This part closes the rear of a screw actuator's gear housing and is also the eye by which the actuator is anchored. Distances run forward from the anchor pin's axis.

- Pin 12 mm, in a fork with a 14.2 mm slot. The slot's floor is 15 mm below the pin's axis, and the fork is 32 mm across. The fork stands upright, while the actuator slopes down from it toward the claw, by 3.7 to 5.1 degrees.
- The housing's flat rear face is at 28 mm, with a 45 mm bore and solid metal out to at least 31 mm radius.
- The lead screw's tail ends at 34 mm.
- Force along the axis: 3.5 kN pulling, 4.5 kN pushing.
- The same parts serve both sides of the robot, but one actuator's motor stands upright and the other leans by 60 degrees.
- The gears run in grease.

Two are needed a year.

Eye and cover are one piece, so no joint lies between the pin and the housing's face. It is turned from 6061 with a ball end of 26 mm. The mill then cuts two flats to leave a 14 mm eye and bores it 12 H7. With 13 mm radius the eye would clear the slot's floor by 2 mm if the actuator lay level. At the steepest slope its underside comes down to 14.5 mm below the pin's axis at the fork's front edge, 16 mm out, and still clears the floor by 0.5 mm.

The flange is 62 mm across and 6 mm thick. When the actuator pushes, it simply bears on the housing. When it pulls, the screws carry the load: six M3 share 3.5 kN, 583 N each, or 116 MPa.

Six screws evenly spaced on a 53 mm circle also answer the leaning motor, because the housing can be turned in steps of 60 degrees. They are countersunk and centre the cover. The 44.8 mm spigot only leads it into the bore. It ends at 32 mm, 2 mm short of the screw's tail.

The model, in CadQuery:

```python
"""Rear cover."""

import math
import cadquery as cq

LEFT, RIGHT = -1, 1
SIDES = (LEFT, RIGHT)
CLEAR = {3: 3.4, 4: 4.5, 5: 5.5, 6: 6.6, 8: 9, 10: 11}  # clearance holes
LEAD_IN = 0.5  # chamfer of bores and shaft ends
SINK = 2.24  # countersink of an ISO 10642 head, in screw diameters


def ring(count, diameter, start=0):
    """Evenly spaced points on a pitch circle."""
    turns = [math.radians(start + 360 * k / count) for k in range(count)]
    return [(diameter / 2 * math.cos(t), diameter / 2 * math.sin(t)) for t in turns]


PIN_D = 12
EYE_D, EYE_W, EYE_FLATS_END = 26, 14, 19
COVER_D, COVER_Z, COVER_SPIGOT = 62, 22, 4
COVER_SCREWS = ring(6, 53, 30)
HOUSING_REAR = 28
WHEEL_POCKET_D = 45
COVER_SPIGOT_D = WHEEL_POCKET_D - 0.2  # it only leads the cover in: the countersunk screws centre it

spigot_end = HOUSING_REAR + COVER_SPIGOT
eye_r, cover_r, spigot_r = EYE_D / 2, COVER_D / 2, COVER_SPIGOT_D / 2

# round body with its ball end, flange and spigot
cover = (
    cq.Workplane("XZ")
    .moveTo(0, -eye_r)
    .threePointArc((eye_r * math.sqrt(0.5), -eye_r * math.sqrt(0.5)), (eye_r, 0))
    .lineTo(eye_r, COVER_Z)
    .lineTo(cover_r - LEAD_IN, COVER_Z)
    .lineTo(cover_r, COVER_Z + LEAD_IN)
    .lineTo(cover_r, HOUSING_REAR)
    .lineTo(spigot_r, HOUSING_REAR)
    .lineTo(spigot_r, spigot_end - LEAD_IN)
    .lineTo(spigot_r - LEAD_IN, spigot_end)
    .lineTo(0, spigot_end)
    .close()
    .revolve(360, (0, 0, 0), (0, 1, 0))
)

# flats of the eye
flats = (
    cq.Workplane("XY", origin=(0, 0, EYE_FLATS_END - 2 * EYE_D))
    .pushPoints([(s * (EYE_W + EYE_D) / 2, 0) for s in SIDES])
    .rect(EYE_D, EYE_D)
    .extrude(2 * EYE_D)
)
cover = cover.cut(flats)

# pin bore
cover = cover.cut(cq.Workplane("YZ").circle(PIN_D / 2).extrude(EYE_D / 2, both=True))  # H7

# countersunk screw holes, from the eye side of the flange
screw_face = cq.Plane(origin=(0, 0, COVER_Z), xDir=(1, 0, 0), normal=(0, 0, -1))
cover = (
    cover.copyWorkplane(cq.Workplane(screw_face))
    .pushPoints(COVER_SCREWS)
    .cskHole(CLEAR[3], SINK * 3, 90)
)

result = cover
```
